A motor's rotor needs an end plate at each end of its laminated core: 20,000 a year. The plate closes the stack, is the end stop for the magnets, and provides places to correct the balance of a 7 kg rotor for 3000 rpm.

Measured from the shaft's axis and the core's end face: the shaft's seat is 50 mm across, and the plate is bonded to it. At the front, a shaft collar 54 mm across stands 4 mm from the core and sets the plate's thickness. The core is 84 mm across. The magnets on it are 5.5 mm thick in the middle and 2 mm at their edges, and their ends touch the plate. The finished rotor passes through a stator bore of 97 mm.

The magnets must not lose flux through the plate. It runs at about 110 °C.

Magnet ends rest directly on this plate, so ordinary steel would short-circuit part of their flux. Stainless 304 is non-magnetic, and at 4 mm thick it stamps well.

The outside is 92 mm. That backs each magnet over 4 of its 5.5 mm in the middle and over its whole edge, and passes the stator's bore with 2.5 mm to spare all round. The bore is turned to 50.04 after stamping, since a sheared edge would not centre the plate; the 0.04 mm is room for the retaining compound. A 0.5 mm chamfer leads it onto the seat.

Twelve holes of 6.5 mm stand on a 72 mm circle. Being evenly spaced, they add no imbalance. They are the places for balancing mass: a steel plug that fills one adds about 1 g at a radius of 36 mm, or 38 g mm.

The model, in CadQuery:

```python
"""Balance ring. z = 0 is its chamfered face, which goes onto the shaft first: it meets the collar at the front, and the core at the rear."""

import cadquery as cq

LEAD_IN = 0.5
CORE_SEAT = 50
BALANCE_D, BALANCE_T, BALANCE_CIRCLE, BALANCE_HOLE, BALANCE_HOLES = 92, 4, 72, 6.5, 12
CORE_BORE = CORE_SEAT + 0.04  # core and balance rings are bonded on with retaining compound

result = (
    cq.Workplane("XY")
    .circle(BALANCE_D / 2)
    .circle(CORE_BORE / 2)
    .extrude(BALANCE_T)
    .faces("<Z")
    .edges("%CIRCLE")
    .edges(cq.selectors.RadiusNthSelector(0))
    .chamfer(LEAD_IN)
    .cut(
        cq.Workplane("XY")
        .polarArray(BALANCE_CIRCLE / 2, 0, 360, BALANCE_HOLES)
        .circle(BALANCE_HOLE / 2)
        .extrude(BALANCE_T)
    )
)
```
